Sixty times a year we need the outer cloth of a padded waist wrap, the part of a walking brace that spreads its push over the wearer's trunk. Heights are from the middle of two hip arms that stand 315 mm apart inside, and lengths run round from the front opening. Behind the cloth lie 3 mm of foam and a lining. On each side two 5 mm posts, 17 mm above and below the datum, come through about 142 mm from the opening; as the hips are set wider, each side moves out by up to 60 mm in steps of 20, and the girth has to grow with it. At the back four M5 screws in 10 mm sleeves stand 40 mm either side and 37 mm up and down. The hip axes are 110 mm below the datum, and the thighs rise to 110°. A separate belt takes the main pull, and a tongue 310 mm long and 110 mm high hooks on behind the front opening to bridge it.

Because a belt carries the main pull, this layer has to hold its shape, wear well and carry the seat strap and the leg straps' hangers, which are sewn to it. It is 1 mm fabric, cut flat in one piece and bonded to the foam, with the opening in front.

Laid out, it is about 970 mm long. The height varies with what it meets. Two front lobes, about 225 mm high, spread the pressure over the belly. The sides drop to about 120 mm, with their lower edge 65 mm above the hip axes, so the joints stay free. The back is about 180 mm high, to cover the screws with cloth to spare.

On each side four pairs of 5.3 mm holes stand about 82, 102, 122 and 142 mm from the opening. Moving the posts to a pair nearer the opening lets out girth in the same 20 mm steps as the frame. The front opening widens by 80 mm a step, to about 240 mm. The tongue is long enough to bridge it, but covers only 110 mm of its 190 mm height. To spread the push over the whole belly at the wide settings, the tongue must be made as high as the opening. Four 10.5 mm holes at the back pass the sleeves, so the screws clamp on metal and don't crush the padding.

The model, in FreeCAD:

```python
"""Corset."""

import FreeCAD as App
import Part
from FreeCAD import Vector
import math

HIP_X = 165
BEYOND = 130  # half the strip's height before its edges are trimmed
ARM_SEAT_Z = 4.5
CLOTH_T = 1
ARM_T = 12
ARM_BEND_Y = 31
ARM_R = 102
ARM_X = HIP_X + ARM_SEAT_Z - ARM_T / 2
BEAM_HOLES = (15, 35, 55, 75, 95, 115)
BEAM_SETTING = (15, 55)
BEAM_LIP_Z = 37
BACK_SCREW_X = 40
CORSET_T, CORSET_FRONT_R, CORSET_SIDE_Y, CORSET_GAP = 5, 106, -26, 2
CORSET_LAYERS = {"Corset": (0, CLOTH_T), "Corset foam": (CLOTH_T, CORSET_T - 2 * CLOTH_T), "Corset lining": (CORSET_T - CLOTH_T, CLOTH_T)}
CORSET_X = ARM_X - (ARM_T + CORSET_T) / 2
CORSET_REAR_R = ARM_R - (ARM_T + CORSET_T) / 2
CORSET_EDGE = ((0, -104, 86), (14, -115, 98), (40, -120, 105), (100, -107, 93), (150, -80, 82), (222, -45, 74), (285, -45, 76), (410, -79, 92), (488, -85, 96))
WING_POST_ANGLE = 39
WING_POST_Z = 17
POST_HOLE = 5.3
BACK_SLEEVE_D = 10


def move(x, y, z=0):
    return App.Placement(Vector(x, y, z), App.Rotation())


def holes(places, *steps):
    """Stepped holes that run down -z from each place; a step is (diameter, depth)."""
    return [
        Part.makeCylinder(d / 2, depth, Vector(0, 0, -depth)).transformed(place.toMatrix())
        for place in places
        for d, depth in steps
    ]


def step_length(step):
    return step[0] * abs(math.radians(step[1])) if isinstance(step, tuple) else step


def track_length(track):
    return sum(map(step_length, track[2]))


def on_track(track, s):
    """The place at length s: x along the track, y to its left."""
    (x, y), heading, steps = track
    place = App.Placement(Vector(x, y, 0), App.Rotation(Vector(0, 0, 1), heading))
    for k, step in enumerate(steps):
        run = s if k == len(steps) - 1 else min(s, step_length(step))
        if isinstance(step, tuple):
            r = step[0] if step[1] > 0 else -step[0]
            turn = App.Rotation(Vector(0, 0, 1), math.degrees(run / r))
            place = place * App.Placement(Vector(0, 0, 0), turn, Vector(0, r, 0))
        else:
            place = place * move(run, 0)
        s -= run
    return place


def strip_plan(track, t):
    """The strip seen along its bends."""
    edge_point = lambda s, side: (on_track(track, s) * move(0, side * t / 2)).Base
    edges = []
    s = 0
    for step in track[2]:
        run = step_length(step)
        for side in (-1, 1):
            if isinstance(step, tuple):
                curve = Part.Arc(edge_point(s, side), edge_point(s + run / 2, side), edge_point(s + run, side))
            else:
                curve = Part.LineSegment(edge_point(s, side), edge_point(s + run, side))
            edges.append(curve.toShape())
        s += run
    for end in (0, s):
        edges.append(Part.LineSegment(edge_point(end, -1), edge_point(end, 1)).toShape())
    return Part.Face(Part.Wire(Part.sortEdges(edges)[0]))


def through_strip(track, t, spots):
    """Places on the right-hand face of a strip, for holes at (s, z)."""
    tilt = App.Placement(Vector(0, 0, 0), App.Rotation(Vector(1, 0, 0), 90))
    return [on_track(track, s) * move(0, -t / 2, z) * tilt for s, z in spots]


def both_ways(xs, y):
    return [(side * x, up * y) for x in xs for side in (-1, 1) for up in (-1, 1)]


CORSET_HOLES = (POST_HOLE, BACK_SLEEVE_D + 0.5)
CORSET_FLAT = CORSET_X - CORSET_FRONT_R
CORSET_Y = CORSET_SIDE_Y - CORSET_FRONT_R
CORSET_HALF = [CORSET_FLAT - CORSET_GAP / 2, (CORSET_FRONT_R, 90), ARM_BEND_Y - CORSET_SIDE_Y, (CORSET_REAR_R, 90)]
CORSET_TRACK = ((CORSET_GAP / 2, CORSET_Y), 0, [*CORSET_HALF, 2 * (CORSET_X - CORSET_REAR_R), *CORSET_HALF[::-1]])
CORSET_L = track_length(CORSET_TRACK)


def round_corset(angle):
    """The length along the corset at this angle forward of its left side."""
    return CORSET_HALF[0] + CORSET_FRONT_R * math.radians(90 - angle)


def corset_edges(count=121):
    """(s, lower edge, upper edge) all round, closer together at the rounded ends."""
    rows = [*CORSET_EDGE[:-1], (CORSET_L / 2, *CORSET_EDGE[-1][1:]), *[(CORSET_L - s, *z) for s, *z in CORSET_EDGE[-2::-1]]]
    curves = []
    for k in (1, 2):
        curve = Part.BSplineCurve()
        curve.interpolate(Points=[Vector(row[0], row[k], 0) for row in rows], Parameters=[float(row[0]) for row in rows])
        curves.append(curve)
    edges = []
    for k in range(count):
        s = CORSET_L * (k / (count - 1) - math.sin(math.radians(360 * k / (count - 1))) / 8)
        edges.append((s, *[curve.value(s).y for curve in curves]))
    return edges


def corset_holes():
    """On each side a pair of holes for the posts at each hip width, so that the girth grows with the frame; and those for the sleeves of the back screws."""
    row = [round_corset(WING_POST_ANGLE) - (x - BEAM_SETTING[1]) for x in BEAM_HOLES if x >= BEAM_SETTING[1]]
    return [(s, z) for at in row for s in (at, CORSET_L - at) for z in (-WING_POST_Z, WING_POST_Z)], [(CORSET_L / 2 + x, z) for x, z in both_ways([BACK_SCREW_X], BEAM_LIP_Z)]


def corset_track(layer):
    depth, t = CORSET_LAYERS[layer]
    out, ((x, y), heading, steps) = (CORSET_T - t) / 2 - depth, CORSET_TRACK
    return (x, y - out), heading, [(step[0] + out, step[1]) if isinstance(step, tuple) else step for step in steps]


def corset_outline():
    """A wall between the lower and the upper edge, thicker than the corset."""
    edges, sections = corset_edges(), []
    for k, (s, low, high) in enumerate(edges):
        place = on_track(CORSET_TRACK, s) * move(0.2 * ((k == len(edges) - 1) - (k == 0)), 0)
        corners = [place.multVec(Vector(0, y * CORSET_T, z)) for y, z in ((-1, low), (1, low), (1, high), (-1, high))]
        sections.append(Part.makePolygon(corners, True))
    return Part.makeLoft(sections, True, False, False, 8)


layer = "Corset"

plan = strip_plan(corset_track(layer), CORSET_LAYERS[layer][1])
corset = plan.translated(Vector(0, 0, -BEYOND)).extrude(Vector(0, 0, 2 * BEYOND))
corset = corset.common(corset_outline())
for spots, d in zip(corset_holes(), CORSET_HOLES):
    corset = corset.cut(holes(through_strip(CORSET_TRACK, CORSET_T + 1, spots), (d, CORSET_T + 1)))

result = corset
Part.show(result)
```
